Each of a robot's three wrist joints has a round drive board under its cap. Wires come up through the middle of the board and in from the side, and a tug on them must not reach the plugs. Design the piece that holds them; 900 a year.

Datum: the joint axis, angles from the side port. Three M3 standoffs at radius 26 mm, at 60°, 180° and 300°, end 10 mm above the board. The wires in the middle are gripped by a split bush that snaps into a 7 mm hole in 3 mm material. Those from the port are tied to a post with an M3 stud at radius 30, 0°.

A solenoid 19 mm across, at radius 24.5 and 216°, rises 18 mm from the board. Plugs at radius 26, at 27°, 98°, 126°, 264° and 333°, are fitted from above. Allow for a pull of 30 N.

A full disc would hold the wires but cover the plugs. So the plate is a small hub with arms that pass between them. It is flat, and is laser-cut from 3 mm 6061-T6, the thickness that the bush needs.

The hub has a radius of 15.6 mm round the 7 mm hole. Three arms, 7 mm wide, run to the standoffs. If one arm took the whole 30 N at 26 mm, it would bend most at its screw, where the 3.4 mm hole leaves 3.6 mm of its width. The stress there would be 780 / 5.4 = 144 MPa, about half of the alloy's yield of 276 MPa.

A finger 5 mm wide reaches out at 0° and has an M3 thread for the tie's post. It carries the port's wires alone, so it is narrower than the arms, which hold both sets.

The solenoid stands taller than the plate. A round bite of 21 mm leaves 1 mm of air about it; it takes a little off the hub and just misses the arm at 180°.

CAD program (CadQuery, mm):

```python
"""Small wire plate."""

from math import cos, radians, sin
import cadquery as cq

angles = (60, 180, 300)  # of the cap's screws and the standoffs
pin_r = 24.5
pin_angle = 216
post_r = 26
board_r = 38
board_flat = board_r - 6
WIRE_PLATE_T, ARM_W, FINGER_W = 3, 7, 5
SOLENOID_D = 19
WIRE_HOLE = 7
M3_CLEAR = 3.4


def polar(r, angle):
    return r * cos(radians(angle)), r * sin(radians(angle))


posts = [polar(post_r, a) for a in angles]
tie_post = (board_flat - 2, 0)

plate = cq.Workplane("XY").circle(post_r * 0.6).extrude(WIRE_PLATE_T)
for angle in angles:
    arm = (
        cq.Workplane("XY")
        .center(*polar(post_r / 2, angle))
        .slot2D(post_r + ARM_W, ARM_W, angle)
        .extrude(WIRE_PLATE_T)
    )
    plate = plate.union(arm)

finger_x = board_flat * 0.6
finger = (
    cq.Workplane("XY")
    .center(finger_x, 0)
    .slot2D(2 * (tie_post[0] - finger_x) + FINGER_W, FINGER_W)
    .extrude(WIRE_PLATE_T)
)
plate = plate.union(finger)

for points, d in (
    ([polar(pin_r, pin_angle)], SOLENOID_D + 2),
    ([(0, 0)], WIRE_HOLE),
    (posts, M3_CLEAR),
    ([tie_post], 3),
):
    plate = plate.faces(">Z").workplane(origin=(0, 0, 0)).pushPoints(points).hole(d)

result = plate
```
